If a robot's controller fails, the swinging lower arm must be caught by fixed stops on the iron head. Two are needed per robot, 3,000 a year.

- Head: reamed hole Ø20, 41 mm deep, in a flat face. There is no access from behind.
- The arm's cast block strikes from the side, between 6 and 20 mm out from that face. The block may not touch anything more than 20 mm out.
- Energy of an overrun: about 200 J. With 5 mm of give in sleeve, arm and drive, the force peaks at 2 × 200 / 0.005 = 80 kN.
- A polyurethane sleeve, 21 bore, 26 outside and 20 long, must stay on the stop without glue.
- The stop must not work loose under vibration. Dust and coolant drips reach it.

The blow acts on average 13 mm out from the face. A Ø20 section in 42CrMo4, hardened and tempered to yield at about 900 MPa, becomes fully plastic at 20³/6 × 900 / 13 = 92 kN, above the 80 kN peak. The standard promises only 750 MPa at this thickness, so the higher strength must be specified. Its outer fibres yield from about 54 kN, so a pin that has taken a full blow must be checked for straightness. Mild steel at 225 MPa would fold at 23 kN.

The pin is turned, and its shank ground to 20.03 mm. That press fit over 40 mm holds it in a blind hole without a screw.

The head is Ø22 and 20 mm long. It seats on the iron's face and sets the depth, and it stretches the 21 mm sleeve by 1 mm, so the sleeve grips by itself. Half-millimetre chamfers lead the shank into its hole and the sleeve over the head. Paint protects what shows.

The model, in FreeCAD:

```python
"""Stop pin."""

import FreeCAD as App
import Part
from FreeCAD import Vector

FIT = 0.03
LEAD = 0.5  # lead-in chamfer
STOP_D = 20
STOP_DEPTH = 40
STOP_HEAD = 22
STOP_HEIGHT = 20


shank = Part.makeCylinder((STOP_D + FIT) / 2, STOP_DEPTH, Vector(0, 0, -STOP_DEPTH))
bottom = [e for e in shank.Edges
          if isinstance(e.Curve, Part.Circle) and e.CenterOfMass.z < -STOP_DEPTH / 2]
shank = shank.makeChamfer(LEAD, bottom)

head = Part.makeCylinder(STOP_HEAD / 2, STOP_HEIGHT)
rims = [e for e in head.Edges if isinstance(e.Curve, Part.Circle)]
head = head.makeChamfer(LEAD, rims)

result = shank.fuse(head).removeSplitter()
Part.show(result)
```
